- Job: one of six equal 60-degree sectors of a parabolic reflector. Focal length 205 mm, reflecting from radius 50 to 282 mm, with a rim out to 300 mm.
- Datum: the dish's axis, with z = 0 at the vertex and z forward.
- Sides: meets an equal sector on each seam plane, 30 degrees either side of its middle. The joint must close tightly and come apart for shipping.
- Hub: flat seat at z = -10 out to radius 93, round register of radius 49.6. One M6 screw comes from behind at radius 80, on the sector's middle, and enters 10.4 mm.
- Radome: one M5 screw from the front at radius 287, on the middle.
- Load: 182 N of wind, spread, from either side.
- No dimension over 350 mm.
- Outdoors for ten years.
- 120,000 a year.

At 120,000 a year a die casting in aluminium A380 pays: reflector, joints and bosses come from one shot. It is then drilled, tapped and powder coated.

The shell is 2 mm thick. Flat 3 mm flanges run behind both seams, up to 24 mm deep, with three 5.5 mm holes each for M5 bolts. The wind acts about 110 mm outside the point where the hub's seat ends under the seam: 182 N x 110 mm = 20 N m. Two flanges 20.5 mm deep there have a section modulus of 420 mm³, so they see about 48 MPa even without the shell's help.

The die opens 3 degrees off the dish's axis. That gives both faces of each flange 1.5 degrees of draft while they stay parallel. The seam's front edge is set back 0.3 mm over 1.5 mm, so the flanges touch first.

A 10 mm skirt stiffens the rim, and a rib runs down the middle. The M6 boss is tapped 12 mm deep.

The model, in CadQuery:

```python
"""Petal."""

import cadquery as cq
from math import cos, hypot, radians, sin, sqrt, tan

DRAFT, ROOT_R = 2, 1
LEAN = tan(radians(DRAFT))
CLEAR = {4: 4.5, 5: 5.5, 6: 6.6, 8: 9}  # clearance holes
PITCH = {4: 0.7, 5: 0.8, 6: 1, 8: 1.25}
PETALS = 6
HALF_ANGLE = 180 / PETALS
DISH_R, BOWL_R, BAND_SLOPE, SEAM_GAP, SEAM_DEPTH = 300, 282, 15, 0.6, 1.5
RIM_HOLE_R, RIM_THREAD = 287, 5  # for an optional radome
FOCUS, INNER_R, WALL, SKIRT_H = 205, 50, 2, 10
FLANGE_H, FLANGE_T, FLANGE_END_R = 24, 3, 270  # seam flanges
DIE_TILT, PETAL_DRAFT = 3, 4.5  # the die opens aslant, which drafts both faces of the flanges
FLARE = tan(radians(PETAL_DRAFT))
SEAM_BOLT_R, SEAM_BOLT_DROP = (115, 185, 255), 14
SEAT_Z, RIB_T, RIB_H = -10, 2.5, (25, 16, 13)  # the rib at hub, middle and rim
PETAL_GATE = (30, 3)  # a flat land on the skirt where the gate is trimmed
HUB_SCREW_R, HUB_BOSS_D, HUB_TAP_DEPTH, HUB_DRILL_DEPTH, RIM_BOSS_D = 80, 12, 12, 14, 11
RIM_Z = BOWL_R**2 / (4 * FOCUS)
EDGE_Z = RIM_Z - (DISH_R - BOWL_R) * tan(radians(BAND_SLOPE))
SKIRT_Z = EDGE_Z - SKIRT_H


def rounded(curve, end, radius):
    """A line or Bezier curve cut short, and the far end of the arc that rounds its corner with a line to end.

    The path turns clockwise at the corner.
    """
    x, y = curve[-1]
    length = hypot(end[0] - x, end[1] - y)
    ux, uy = (end[0] - x) / length, (end[1] - y) / length
    low, high = 0.5, 1
    for _ in range(50):
        t = (low + high) / 2
        row, short = list(curve), [curve[0]]
        while len(row) > 1:
            row = [(a + (c - a) * t, b + (d - b) * t) for (a, b), (c, d) in zip(row, row[1:])]
            short.append(row[0])
        (a, b), (c, d) = short[-2:]
        step = hypot(c - a, d - b)
        centre_x, centre_y = c + radius * (d - b) / step, d - radius * (c - a) / step
        if (centre_x - x) * uy - (centre_y - y) * ux > radius:
            low = t
        else:
            high = t
    return short, (centre_x - radius * uy, centre_y + radius * ux)


def gate_land(width, height):
    return cq.Workplane("XY", origin=(-1.5, 0, 0)).box(1.5, width, height, centered=(False, True, False))


def bowl_z(r):
    return r**2 / (4 * FOCUS)


def parabola(r0, r1, drop=0, wall=0):
    """Control points of the bowl's section from r0 to r1, lowered by drop and by a wall."""
    ends = [(r, bowl_z(r) - drop - wall * hypot(1, r / (2 * FOCUS))) for r in (r0, r1)]
    return ends[0], ((r0 + r1) / 2, r0 * r1 / (4 * FOCUS) - drop - wall), ends[1]


def seam_plane(angle):
    """The upright plane through z at an angle, with x outward and y up."""
    a = radians(angle)
    return cq.Plane(origin=(0, 0, 0), xDir=(cos(a), sin(a), 0), normal=(sin(a), -cos(a), 0))


SEAM = seam_plane(HALF_ANGLE)  # its normal points into the petal
SEAMS = [(SEAM, 1), (seam_plane(-HALF_ANGLE), -1)]
SEAM_BOLTS = [(r, bowl_z(r) - SEAM_BOLT_DROP) for r in SEAM_BOLT_R]


def petal_pocket():
    """The room behind a petal's shell, within its flanges and round its rib and bosses."""
    bowl, floor = parabola(INNER_R + FLANGE_T, BOWL_R, wall=WALL), SEAT_Z - 5
    skirt_r = DISH_R - FLANGE_T - SKIRT_H * FLARE
    roof, band_start = rounded(bowl, (skirt_r, EDGE_Z - WALL), ROOT_R)
    pocket = (
        cq.Workplane(SEAMS[1][0])
        .bezier(roof)
        .tangentArcPoint(band_start, relative=False)
        .lineTo(skirt_r, EDGE_Z - WALL)
        .lineTo(skirt_r + (EDGE_Z - floor) * FLARE, floor)
        .lineTo(bowl[0][0], floor)
        .close()
        .revolve(2 * HALF_ANGLE, (0, 0, 0), (0, 1, 0))
    )
    for seam, _ in SEAMS:
        pocket = pocket.cut(cq.Workplane(seam).rect(3 * DISH_R, 3 * DISH_R).extrude(FLANGE_T, both=True))
    for r, z, d in ((HUB_SCREW_R, SEAT_Z, HUB_BOSS_D), (RIM_HOLE_R, SKIRT_Z, RIM_BOSS_D)):
        boss = cq.Workplane("XY", origin=(r, 0, z)).circle(d / 2).extrude(FLANGE_H, taper=-PETAL_DRAFT)
        pocket = pocket.cut(boss)
    ribs = []
    for r, height in zip((INNER_R, (INNER_R + DISH_R) / 2, DISH_R), RIB_H):
        top, foot = bowl_z(r) + 1, RIB_T / 2
        head = foot + height * LEAN
        corners = [(-foot, top - height), (foot, top - height), (head, top), (-head, top)]
        ribs.append(cq.Wire.makePolygon([cq.Vector(r, y, z) for y, z in corners], close=True))
    pocket = pocket.cut(cq.Solid.makeLoft(ribs))
    roofs = [
        face
        for face in pocket.faces().vals()
        if face.geomType() not in ("PLANE", "BSPLINE") and face.normalAt().z > 0.5
    ]
    roof_edges = [edge for roof in roofs for edge in roof.Edges()]
    rims = [edge for edge in roof_edges if sum(edge.isSame(other) for other in roof_edges) == 1]
    return pocket.newObject(rims).fillet(ROOT_R)


def petal_casting():
    front = parabola(INNER_R, BOWL_R)
    back = parabola(sqrt(4 * FOCUS * (SEAT_Z + FLANGE_H)), FLANGE_END_R, drop=FLANGE_H)
    edge = parabola(INNER_R - 1, BOWL_R, drop=SEAM_DEPTH)
    rim = (DISH_R - SKIRT_H * FLARE, EDGE_Z)
    bowl, band_start = rounded(front, rim, 1)
    band, skirt_start = rounded((band_start, rim), (DISH_R, SKIRT_Z), 1)
    land = gate_land(*PETAL_GATE).rotate((0, 0, 0), (0, 1, 0), -DIE_TILT).translate((DISH_R, 0, SKIRT_Z))
    petal = (
        cq.Workplane(SEAMS[1][0])
        .bezier(bowl)
        .tangentArcPoint(band_start, relative=False)
        .lineTo(*band[-1])
        .tangentArcPoint(skirt_start, relative=False)
        .lineTo(DISH_R, SKIRT_Z)
        .lineTo(DISH_R - FLANGE_T - 1, SKIRT_Z)
        .lineTo(*back[-1])
        .bezier(back[::-1])
        .lineTo(INNER_R, SEAT_Z)
        .close()
        .revolve(2 * HALF_ANGLE, (0, 0, 0), (0, 1, 0))
        .cut(petal_pocket())
        .union(land)
    )
    for seam, _ in SEAMS:
        # the seam's front edge is set back, so that the flanges close first
        gap = (
            cq.Workplane(seam)
            .bezier(edge)
            .lineTo(DISH_R + 1, EDGE_Z - SEAM_DEPTH)
            .lineTo(DISH_R + 1, RIM_Z + 1)
            .lineTo(INNER_R - 1, RIM_Z + 1)
            .close()
            .extrude(SEAM_GAP / 2, both=True)
        )
        petal = petal.cut(gap)
    return petal


tap_r, drill_r = 3, (6 - PITCH[6]) / 2
petal = petal_casting()
for seam, inward in SEAMS:
    petal = petal.cut(cq.Workplane(seam).pushPoints(SEAM_BOLTS).circle(CLEAR[5] / 2).extrude(inward * FLANGE_T))
petal = petal.cut(
    cq.Workplane("XY", origin=(RIM_HOLE_R, 0, SKIRT_Z)).circle(RIM_THREAD / 2).extrude(RIM_Z - SKIRT_Z)
)
hub_hole = (
    cq.Workplane("XZ", origin=(HUB_SCREW_R, 0, SEAT_Z))
    .moveTo(0, 0)
    .lineTo(tap_r, 0)
    .lineTo(tap_r, HUB_TAP_DEPTH)
    .lineTo(drill_r, HUB_TAP_DEPTH)
    .lineTo(drill_r, HUB_DRILL_DEPTH)
    .lineTo(0, HUB_DRILL_DEPTH + 0.6 * drill_r)
    .close()
    .revolve(360, (0, 0, 0), (0, 1, 0))
)
petal = petal.cut(hub_hole)

result = petal
```
